A delivery robot carries its touchscreen on an aluminium mast at the front of its deck. This part joins the mast to the steel frame; 300 a year.

Datum: the mast's axis at its base, x to the side, y rearward, mm.
- The mast's foot, 154 x 46, stands on top. Four M8 bolts come from below at (±58, ±10).
- Two 6 dowels reach 6 down from the foot at (±38, 0) and place the mast.
- Cables pass down on the axis, in a grommet for a 25 hole.
- Two frame tubes, 20 wide, at x ±80 support it from y −28 to 38. Their tops lie 4.76 below the mast's base.
- A person leaning on the screen of a loaded robot, which does not tip, brings up to 105 N m about x.
- In front, the bowed skin's inner face is at y −37.3 on the centre line, R 1300. The deck's edge is at y 38.5, and its notch is 229 wide.

The step between tubes and mast base is exactly one plate of 4.76, so a flat laser-cut piece of S235 fills it and welds to the tubes, level with the deck.

The bolts stand 12 from the tubes' inner faces. Pushed rearward, the mast tips over its rear edge, and each front bolt pulls with 105,000 / (2 × 33) = 1590 N. Over a strip 30 wide that bends the plate with 1590 × 12 / (30 × 4.76²/6) = 168 MPa, below the yield of 235, so no ribs are needed.

Bolt holes are 9, with play, because the dowels do the placing. Their holes are 6.4, which lets the mast drop on by hand after the plate is coated. The middle hole is 25 for the cable grommet.

The plate is 228 wide. Its front edge follows the skin's bow at a gap of 1.5, and its rear edge stops 0.5 short of the deck.

The model, in CadQuery:

```python
"""Mast plate. Its underside is at z = 0, so the mast's base lies at z = 4.76."""

from math import cos, radians, tan
import cadquery as cq

skin_t = 1.21
plate_t = 4.76
clearance = {3: 3.4, 4: 4.5, 6: 6.6, 8: 9}  # ISO 273, medium
bow_r = 1300
shell_nose, shell_lean = -343, 6
fit_gap = 1.5
mast_y = -304
flange_w = 228
flange_rear = -266
foot_holes = (116, 20)
mast_grommet_hole = 25
dowel_pitch = 76
dowel_hole = 6.4

# The bow is round square to the leaning front, so it is an ellipse in plan.
lean = radians(shell_lean)
inner_r = bow_r - skin_t - fit_gap
bow_y = shell_nose - mast_y + plate_t * tan(lean) + bow_r / cos(lean)
rear_y = flange_rear - mast_y

bow = cq.Workplane("XY", origin=(0, bow_y, 0)).ellipse(inner_r, inner_r / cos(lean)).extrude(plate_t)

plate = (
    cq.Workplane("XY")
    .rect(flange_w, 2 * rear_y)
    .extrude(plate_t)
    .intersect(bow)
    .faces(">Z")
    .workplane(origin=(0, 0, 0))
    .hole(mast_grommet_hole)
    .pushPoints([(-dowel_pitch / 2, 0), (dowel_pitch / 2, 0)])
    .hole(dowel_hole)
    .rarray(*foot_holes, 2, 2)
    .hole(clearance[8])
)

result = plate
```
